- Corner post of a cargo box that hangs under a drone. It carries a quarter of the box and also the door's hinges.
- Datum: the box's outer corner, at its underside.
- The post stands on the corner of a welded aluminium frame, whose top is at 40 mm and whose sides are 3 mm thick.
- At the top, 540 mm, it hangs on a block in the corner's inside. One M6 screw enters the block through each wall, 26 mm from the corner at height 531.
- Door side (the post stands at the door's left, seen from outside): two hinges at heights 120 and 420, with their pins 40 mm from the corner. Each has two 4 mm rivets, 13 mm from the pin and 12 mm above and below its middle.
- Other side: a pane inside, with 4 mm rivets 24 mm from the corner at 200 and 490.
- Pull in a hard landing: 3.1 kN.
- 20 a year.

Both walls of the corner need a flat face for rivets, so stock angle does the job without machining. I take 40 x 40 x 3 mm in 6061, which welds to the frame, saw it to 500 mm and drill it in a jig.

Its section is 231 mm², so 3.1 kN gives 13 MPa. That is low even where welding has softened the metal. The two M6 screws share the pull, about 1.55 kN each, which bears on the 3 mm wall with 86 MPa.

The 40 mm flange ends exactly at the hinge pins, so the door swings free of the post. The hinge rivets then lie 27 mm from the corner. Rivet holes are 4.1 mm and screw holes 6.6 mm. The two flanges have different hole patterns, so the jig must show which one faces the door.

The model, in build123d:

```python
"""Hinge post."""

from build123d import *

CLEAR = {3: 3.4, 4: 4.5, 5: 5.5, 6: 6.6, 8: 9}  # clearance holes
SMALL_RIVET = (4, 8.4, 5.8)
RIVET_PLAY = 0.1
RIVET_HOLE = SMALL_RIVET[0] + RIVET_PLAY
BOX_H = 540
ANGLE_W, ANGLE_T = 40, 3
PANE_RIVET_IN = 24
POST_RIVETS_Z = (200, 490)
HANGER_T = 18
HANGER_SCREW_IN = 26
HINGE_HOLES = (13, 12)
HINGES_Z = (120, 420)


def angle_section():
    with BuildSketch() as section:
        Rectangle(ANGLE_W, ANGLE_T, align=Align.MIN)
        Rectangle(ANGLE_T, ANGLE_W, align=Align.MIN)
    return section.sketch


def post_holes(along_x, along_y):
    """The rivets in each flange are given as (distance from the heel, height); both flanges also take a hanger's screw."""
    rows = [[(*at, RIVET_HOLE) for at in rivets] + [(HANGER_SCREW_IN, BOX_H - HANGER_T / 2, CLEAR[6])] for rivets in (along_x, along_y)]
    return [(Pos(x, 0, z) * Rot(90, 0, 0), d) for x, z, d in rows[0]] + [(Pos(0, y, z) * Rot(0, -90, 0), d) for y, z, d in rows[1]]


POST_RIVETS = [(PANE_RIVET_IN, z) for z in POST_RIVETS_Z]
HINGE_RIVETS_Z = [z + s * HINGE_HOLES[1] for z in HINGES_Z for s in (1, -1)]
HINGE_POST_HOLES = post_holes([(ANGLE_W - HINGE_HOLES[0], z) for z in HINGE_RIVETS_Z], POST_RIVETS)
holes = HINGE_POST_HOLES

with BuildPart() as post:
    extrude(Plane.XY.offset(ANGLE_W) * angle_section(), amount=BOX_H - ANGLE_W)
    for place, d in holes:
        with Locations(place):
            Hole(d / 2)

result = post.part
```
